Two small belt motors sit inside each robot's forearm, and each hangs from one of these: 1,600 a year. Use the motor's shaft as centre and the ledges it rests on as zero height.

The motor comes up from below, its face at zero, with a 22 mm pilot 2.5 high and four M3 threads on a 28 mm square. The ledges have M4 threads at ±14 along the arm and ±27 across; the opening in the arm is 68 wide across. The belt runs along the arm. It must be tensioned by moving the motor about 2 mm either way, and pulls with up to 200 N. Its pulley, 42 across, starts at least 4.4 mm above the ledges.

The pulley leaves 4.4 mm of height, so this has to be thin and flat on top. I laser-cut it from 3 mm mild steel, 44 by 64 mm, which passes the arm's opening. The nearer pulley then clears it by 1.4 mm.

No screw head may stand up under the pulley, so the motor's four M3 screws are countersunk. The cone takes 1.7 mm of the thickness. A 22.2 mm hole centres the motor on its pilot.

Tension comes from four slots, 4.5 mm wide, that let the plate slide 2 mm each way along the belt. The M4 heads sit outside the pulley's edge and can stand up. Friction holds the setting: at a modest 2 kN a screw, 4 × 2 × 0.15 = 1.2 kN, six times the belt's pull. Zinc plating keeps rust off.

CAD program (FreeCAD, mm):

```python
"""Motor plate."""

import FreeCAD as App
import Part
from FreeCAD import Vector

CLEAR = {3: 3.4, 4: 4.5, 5: 5.5, 6: 6.6, 8: 9, 10: 11, 12: 13.5, 16: 18}
MOTOR_PLATE, MOTOR_PLATE_SCREWS = (44, 64, 3), (28, 54)
SHEET = 3


def grid(w, h):
    return [Vector(i * w / 2, j * h / 2, 0) for i, j in ((-1, -1), (1, -1), (1, 1), (-1, 1))]


HEAD_PILOT, HEAD_SCREWS, COUNTERSINK_3 = 22, grid(28, 28), 6.8


def slot(at, length, width):
    """A slot along x through the sheet, its length between the arc centres."""
    x, r = length / 2, width / 2
    wire = Part.Wire([
        Part.LineSegment(Vector(-x, -r, 0), Vector(x, -r, 0)).toShape(),
        Part.Arc(Vector(x, -r, 0), Vector(x + r, 0, 0), Vector(x, r, 0)).toShape(),
        Part.LineSegment(Vector(x, r, 0), Vector(-x, r, 0)).toShape(),
        Part.Arc(Vector(-x, r, 0), Vector(-x - r, 0, 0), Vector(-x, -r, 0)).toShape(),
    ])
    solid = Part.Face(wire).extrude(Vector(0, 0, SHEET + 2))
    return solid.translated(at + Vector(0, 0, -1))


def motor_plate_blank():
    w, h = MOTOR_PLATE[:2]
    blank = Part.makeBox(w, h, SHEET, Vector(-w / 2, -h / 2, 0))
    corners = [e for e in blank.Edges if e.BoundBox.ZLength > SHEET / 2]
    blank = blank.makeFillet(3, corners)
    blank = blank.cut(Part.makeCylinder(HEAD_PILOT / 2 + 0.1, SHEET + 2, Vector(0, 0, -1)))
    for p in grid(*MOTOR_PLATE_SCREWS):
        blank = blank.cut(slot(p, 4, CLEAR[4]))  # tensions the belt
    return blank


plate = motor_plate_blank()
hole_radius, sink_radius = CLEAR[3] / 2, COUNTERSINK_3 / 2
sink_depth = sink_radius - hole_radius  # 90 degree countersink
for p in HEAD_SCREWS:
    plate = plate.cut(Part.makeCylinder(hole_radius, SHEET + 2, p + Vector(0, 0, -1)))
    plate = plate.cut(
        Part.makeCone(hole_radius, sink_radius, sink_depth, p + Vector(0, 0, SHEET - sink_depth))
    )

result = plate
Part.show(result)
```
